On the wire side of a crimping head, this part guides stripped wire into the barrel and gives the heads of four M3 screws a seat. The datum is the outer face of a 2.5 mm thick cheek with a 13 mm hole on the axis. Behind the cheek lies a hardened guide with a recess of 11.8 mm diameter, whose floor is 5 mm below the datum and has a 5.6 mm bore. The screws stand at 14.3 mm radius, every 90 degrees, with 5.7 mm heads. Two 4 mm dowels at 11 mm radius stand 1 mm proud of the cheek, 25 degrees from the nearest screws. The user sets the barrel's end level with the bottom of the entry, by eye and touch. Indoor use with oily hands; 4,000 a year.

A plain disc would leave the wire to find a 5.6 mm bore 5 mm down a wider hole. I add a funnel that reaches into the guide's recess and ends 0.25 mm above its floor, so that the screws clamp the disc on the cheek and not the funnel on the guide. 2.5 mm sheet can be 0.1 mm thin: with a gap of only 0.05 mm the funnel would then land on the guide first, by 0.05 mm, while this gap still leaves 0.15 mm. For the same reason the spigot ends 0.3 mm short of the guide's face, as 0.1 mm would leave nothing on thin sheet. Inside, the funnel narrows from 12 mm to 7.5 mm.

Outside it steps from a 12.92 mm spigot, which centres it in the cheek, to 11 mm within the recess. The thinnest wall, at that step, is about 0.8 mm.

The disc is 35 mm across, so the screw heads, which reach 17.15 mm from the axis, stay within its rim. It is 1.5 mm thick, and the dowel ends stand in clear 4.3 mm holes. All of it is turned from free-cutting steel bar, drilled in a jig and blackened.

The model, in FreeCAD:

```python
"""Cover."""

import FreeCAD as App
import Part
from FreeCAD import Vector
from math import cos, radians, sin

SHEET = 2.5
INSIDE = 5
OUTSIDE = INSIDE + SHEET
M3_CLEAR = 3.4
BOLT_R, BOLT_ANGLE = 14.3, 15
SPIGOT_D = 13
FIT = 0.04
DOWEL_D = 4
DOWEL_R = 11
DOWEL_ANGLE = 40
COVER_D, COVER_T, DISH_D, ENTRY_D, FUNNEL_D = 35, 1.5, 12, 7.5, 11
FLOOR = 2.5


def polar(r, angle):
    return Vector(r * cos(radians(angle)), r * sin(radians(angle)), 0)


BOLTS = [polar(BOLT_R, BOLT_ANGLE + 90 * k) for k in range(4)]
DOWELS = [polar(DOWEL_R, DOWEL_ANGLE + 180 * k) for k in range(2)]


def turned(profile):
    """A solid of revolution about z from corners (radius, z)."""
    points = [Vector(r, 0, z) for r, z in profile]
    face = Part.Face(Part.makePolygon(points + points[:1]))
    return face.revolve(Vector(0, 0, 0), Vector(0, 0, 1), 360)


def cover_profile():
    """z = 0 is the disc's outer face and z points into the head; the cheek's outer face, the datum, is at z = COVER_T."""
    # the step and the top stay clear of the guide even where the sheet is 0.1 thin
    r, spigot, step, top = COVER_D / 2, SPIGOT_D / 2 - FIT, COVER_T + SHEET - 0.3, COVER_T + OUTSIDE - FLOOR - 0.25
    return [(DISH_D / 2, 0), (r - 0.4, 0), (r, 0.4), (r, COVER_T), (spigot, COVER_T), (spigot, step), (FUNNEL_D / 2, step), (FUNNEL_D / 2, top), (ENTRY_D / 2, top)]


holes = [Part.makeCylinder(M3_CLEAR / 2, COVER_T, p) for p in BOLTS]
holes += [Part.makeCylinder((DOWEL_D + 0.3) / 2, COVER_T, p) for p in DOWELS]
cover = turned(cover_profile()).cut(holes)

result = cover
Part.show(result)
```
